Needed: the rear section of the hood over a robot's arm, 300 a year, to keep fingers and oily dust off moving chains and leads. Distances run forward from the column's axis and up from the underside of the arm's bed. The column's front face is at 133 mm, and the hood moves up and down before it; the next hood section joins at 315 mm. Below, a tray has outer walls 170 mm apart that reach up to 128 mm, with M4 nuts in both at 160 and 288 mm forward, 116 mm up. Two posts on the centre line, at 160 and 295 mm, end 268 mm up in M4 threads. A pressure display needs a 32 mm square opening in the operator's side wall, centred at 180 mm forward and 205 mm up.

Posts and tray already hold this cover in six places, so thin sheet is enough: 1.2 mm steel, cut by laser with all its openings and folded four times. No tool is needed for 300 a year.

The section is 179 mm long and starts at 136 mm, which leaves 3 mm to the column's face. Its inside is 170 mm wide and fits over the tray. The side walls begin 92 mm up and overlap the tray by 36 mm, so there is no open slit and the M4 screws pass through both. The top rests on the posts at 268 mm.

Between roof and walls run bevels of 14 mm. They turn each square corner into two bends of 45 degrees. The front edge is left square for a weld to the next section, and the hood is powder-coated after that. Left as the laser cuts them, the rear edge and the lower rims can cut a hand, so they are broken by 0.3 mm on both faces before coating. The display snaps into its square opening without screws.

CAD program (FreeCAD, mm):

```python
"""Hood root. Forward is -X, the operator's side is -Y, and z = 0 is the underside of the arm's bed."""

import math
import FreeCAD as App
import Part
from FreeCAD import Vector

CLEAR = {3: 3.4, 4: 4.5, 5: 5.5, 6: 6.6, 8: 9, 10: 11}
THIN = 1.2
BRIDGE_Z = 238
BRIDGE_T = 3
ARM_ROOT = -136
HOOD_STAYS, STAY_L = [(-295, 0), (-160, 0)], 27  # the two posts under the roof, and their length; they stand on a plate at BRIDGE_Z
HOOD_TOP = BRIDGE_Z + BRIDGE_T + STAY_L + THIN
HOOD_STATIONS = [(-865, 48, 140, 234), (-760, 70, 140, 248), (-385, 70, 140, 248), (-315, 85 + THIN, 92, HOOD_TOP), (ARM_ROOT, 85 + THIN, 92, HOOD_TOP)]  # x, half width, bottom, top
HOOD_BEVEL, HOOD_BOLTS, DISPLAY_AT = 14, [(-288, 116), (-160, 116)], (-180, 205)

edge = 0.3  # break of the free cut edges

x0, w0, _, top0 = HOOD_STATIONS[2]
x1, side, low, _ = HOOD_STATIONS[3]


def weld_front(slope):
    """Front end of a facet that meets the next bay at that slope: the inner corner, and 0.1 for the weld."""
    return x1 + THIN * math.tan(math.atan(slope) / 2) + 0.1


widen, rise = (side - w0) / (x1 - x0), (HOOD_TOP - top0) / (x1 - x0)
side_front = weld_front(widen)
top_front = weld_front(rise)
bevel_front = weld_front((widen + rise) / math.sqrt(2))

# Bends of 45 degrees, with an inner radius of THIN
back = 2 * THIN * math.tan(math.radians(22.5))
flat_y = side - HOOD_BEVEL - back  # half width of the flat roof
flat_z = HOOD_TOP - HOOD_BEVEL - back  # top of the flat sides
axis_y, axis_z = side - 2 * THIN, HOOD_TOP - 2 * THIN
bends = [(-axis_y, flat_z, 180), (-flat_y, axis_z, 135), (flat_y, axis_z, 90), (axis_y, flat_z, 45)]  # y, z, start angle


def outline(r):
    """One face of the sheet in section, from rim to rim, with bends of radius r."""
    edges, last = [], Vector(side_front, -axis_y - r, low)
    for y, z, start in bends:
        a, b, c = [Vector(side_front, y + r * math.cos(math.radians(t)), z + r * math.sin(math.radians(t)))
                   for t in (start, start - 22.5, start - 45)]
        edges += [Part.LineSegment(last, a).toShape(), Part.Arc(a, b, c).toShape()]
        last = c
    edges.append(Part.LineSegment(last, Vector(side_front, axis_y + r, low)).toShape())
    return edges


rims = [Part.LineSegment(Vector(side_front, s * side, low), Vector(side_front, s * (side - THIN), low)).toShape() for s in (-1, 1)]
section = Part.Wire(Part.sortEdges(outline(2 * THIN) + outline(THIN) + rims)[0])
sheet = Part.Face(section).extrude(Vector(ARM_ROOT - side_front, 0, 0))

# The roof and the bevels start a little further back than the sides
corner_y = side + 1 - flat_y
corner_z = HOOD_TOP + 1 - flat_z
sheet = sheet.cut([
    Part.makeBox(top_front - x1, 2 * flat_y, 4 * THIN, Vector(x1, -flat_y, HOOD_TOP - 3 * THIN)),
    Part.makeBox(bevel_front - x1, corner_y, corner_z, Vector(x1, -side - 1, flat_z)),
    Part.makeBox(bevel_front - x1, corner_y, corner_z, Vector(x1, flat_y, flat_z)),
])

tools = [Part.makeCylinder(CLEAR[4] / 2, 2 * side + 2, Vector(x, -side - 1, z), Vector(0, 1, 0)) for x, z in HOOD_BOLTS]
tools += [Part.makeCylinder(CLEAR[4] / 2, THIN + 2, Vector(x, y, HOOD_TOP - THIN - 1)) for x, y in HOOD_STAYS]
tools.append(Part.makeBox(32, THIN + 2, 32, Vector(DISPLAY_AT[0] - 16, -side - 1, DISPLAY_AT[1] - 16)))  # pressure display
sheet = sheet.cut(tools).removeSplitter()

# the lower rims and the rear edge; the front edge stays square for its weld
# (the short inner arcs of the bends follow their tangent neighbours)
free = [e for e in sheet.Edges
        if e.Length > THIN + 0.001 and (e.CenterOfMass.z < low + 0.01 or e.CenterOfMass.x > ARM_ROOT - 0.01)]
result = sheet.makeChamfer(edge, free)
Part.show(result)
```
